A wafer cassette slides through this ring into a rotor that spins at up to 2,800 rpm in water spray and warm nitrogen. The ring ties together the front ends of the rotor's bars. Origin: spin axis; x right, y up; millimetres.

- Four 15 x 15 x 3 angle guides run through it, fixed to it, with outer corners at (±93.8, 46.8) and (±50.8, -93).
- Two 10 mm side rods end in 5.9 mm tenons at (±89.3, 20). The cassette's ribs pass at x ±83.
- Two 10 mm retaining rods at (±34.9, 71.9) are held by M5 screws from the front and must stay removable.
- The bowl's bore is 310.

For balance with a full cassette, holes must take about 1,700 g mm off the ring's +y side. The finish must be smooth enough to shed water and particles. 60 a year.

The ring mainly carries its own spin. At 293 rad/s and a mean radius of 112 mm the hoop stress is 7,980 x 293² x 0.112², about 9 MPa, or 13 where a balance hole narrows the ring. Stiffness and clean welding matter more.

It is 250 mm across and 10 mm thick. The opening has a 99 mm radius, with square corners cut out for the guides; at the tightest corner 19 mm of ring remains.

The rods stand inside that opening, on lugs only as wide as the rods themselves. A side lug thus keeps the same 1.3 mm from the cassette's ribs as its rod. The side rods get 6 mm holes for welding, the retaining rods 5.5 mm holes for their screws.

Three 9 mm holes at the top, on a 112 mm radius, remove 5 g each and give the balance asked for.

I choose 316L, laser-cut from plate and drilled in a jig; it welds well and takes an electropolish.

The model, in build123d:

```python
"""Lower rotor ring."""

from math import cos, radians, sin
from build123d import *

SIDES = (-1, 1)
DOWN = (Align.CENTER, Align.CENTER, Align.MAX)


def polar(radius, angle):
    return radius * cos(radians(angle)), radius * sin(radians(angle))


CLEAR = {3: 3.4, 4: 4.5, 5: 5.5, 6: 6.6, 8: 9}
ROTOR_RING_T = 10
ROTOR_D = (250, 296)
WAFER_D = (150, 200)
WAFER_OFFSET = 3
WAFER_PLAY = 1.3
GUIDE_PLAY = 0.8
CASSETTE = [(90, 46, 47, 87), (115, 62, 61, 112)]  # from the wafers' centre: flange half width, flange top, foot half width, foot depth
CASSETTE_RIB = 8
GUIDE_T = 3
ROD_D = 10
TENON_D = 6
SIDE_ROD_V = (20, 37)
SIDE_ROD_PLAY = 1.3
RETAINER_ANGLE = 25
SLEEVE_D = 12.7
RING_BALANCE = [(3, 9, 90), (2, 7, -90)]
BALANCE_INSET = 13
BALANCE_PITCH = 8
RING_MARGIN = 24
LUG_REACH = 11


def drill(places, d, depth):
    """Holes that go in against each place's z axis."""
    with Locations(*places):
        Cylinder(d / 2, depth, align=DOWN, mode=Mode.SUBTRACT)


def retainer_places(level):
    u, v = polar(WAFER_D[level] / 2 + WAFER_PLAY + SLEEVE_D / 2, 90 - RETAINER_ANGLE)
    return [(s * u, v - WAFER_OFFSET) for s in SIDES]


def side_rod_places(level):
    return [(s * (WAFER_D[level] / 2 + CASSETTE_RIB + SIDE_ROD_PLAY + ROD_D / 2), SIDE_ROD_V[level]) for s in SIDES]


def guide_corners(level):
    """The outer corners of the right-hand guides: round the cassette's flange, and round its foot."""
    flange, top, foot, depth = CASSETTE[level]
    return (flange + GUIDE_PLAY + GUIDE_T, top - WAFER_OFFSET + GUIDE_PLAY + GUIDE_T), (foot + GUIDE_PLAY + GUIDE_T, -depth - WAFER_OFFSET - GUIDE_T)


def balance_holes(level, z, count, d, middle):
    drill([(*polar(ROTOR_D[level] / 2 - BALANCE_INSET, middle + BALANCE_PITCH * (i - (count - 1) / 2)), z) for i in range(count)], d, ROTOR_RING_T)


def ring_outline(level, lug_b):
    """With a corner for each guide, and a lug so wide for each rod."""
    with BuildSketch() as outline:
        Circle(ROTOR_D[level] / 2)
        Circle(WAFER_D[level] / 2 + RING_MARGIN, mode=Mode.SUBTRACT)
        for u, v in guide_corners(level):
            with Locations((0, v / 2)):
                Rectangle(2 * u, abs(v), mode=Mode.SUBTRACT)
        for s, (u, v) in zip(SIDES, side_rod_places(level)):
            SlotCenterPoint((u + s * LUG_REACH, v), (u, v), lug_b)
        for p in retainer_places(level):
            SlotCenterPoint(Vector(p) + Vector(p).normalized() * LUG_REACH, p, lug_b)
    return outline.sketch


level = 0

with BuildPart() as part:
    extrude(ring_outline(level, ROD_D), ROTOR_RING_T)
    drill([(*p, ROTOR_RING_T) for p in side_rod_places(level)], TENON_D, ROTOR_RING_T)
    drill([(*p, ROTOR_RING_T) for p in retainer_places(level)], CLEAR[5], ROTOR_RING_T)
    balance_holes(level, ROTOR_RING_T, *RING_BALANCE[level])

result = part.part
```
